- Purpose: lead sound from a hole in a desk robot's back cover to its microphone, and shut out sound from inside the case.
- Origin: the microphone's axis, on the face of the circuit board that carries it; in mm.
- Microphone: a can 6 in diameter, from 0.2 to 2.4 above the board.
- Cover: a flat round seat 10.5 in diameter, 3.2 above the board once screwed down, with a 2 mm sound hole on the axis.
- The board hangs on three small screws in wood, so the part should push it with no more than about 20 N.
- It must stay on the can while the cover is fitted, and still seal after years indoors and several openings.
- Ten a year.

A soft ring squeezed between board and cover seals both ends at once. It is cut from 4 mm EPDM sheet of 40 Shore A, so the closed gap of 3.2 mm squeezes it by a fifth. With a modulus near 1.7 MPa, the push is about 37 mm² × 1.7 × 0.2 = 13 N, which the screws can bear.

The 5.8 mm bore stretches over the 6 mm can and grips it during assembly. The outside is 9 mm, a wall of 1.6 mm. Rubber keeps its volume, so the squeezed ring grows to about 9.8 mm and still clears the edge of the 10.5 mm seat.

A plain ring needs only a flat cut from sheet, where a moulded boot would need a tool for ten pieces a year.

The part in CadQuery (millimetres):

```python
"""Microphone sleeve. Rubber of 40 Shore A: seals the microphone to its sound hole, between back board and cover."""

import cadquery as cq

MIC_D = 6
SLEEVE_D, SLEEVE_H = 9, 4  # before it is squeezed
SLEEVE_BORE = MIC_D - 0.2

sleeve = (
    cq.Workplane("XY")
    .circle(SLEEVE_D / 2)
    .circle(SLEEVE_BORE / 2)
    .extrude(SLEEVE_H)
)

result = sleeve
```
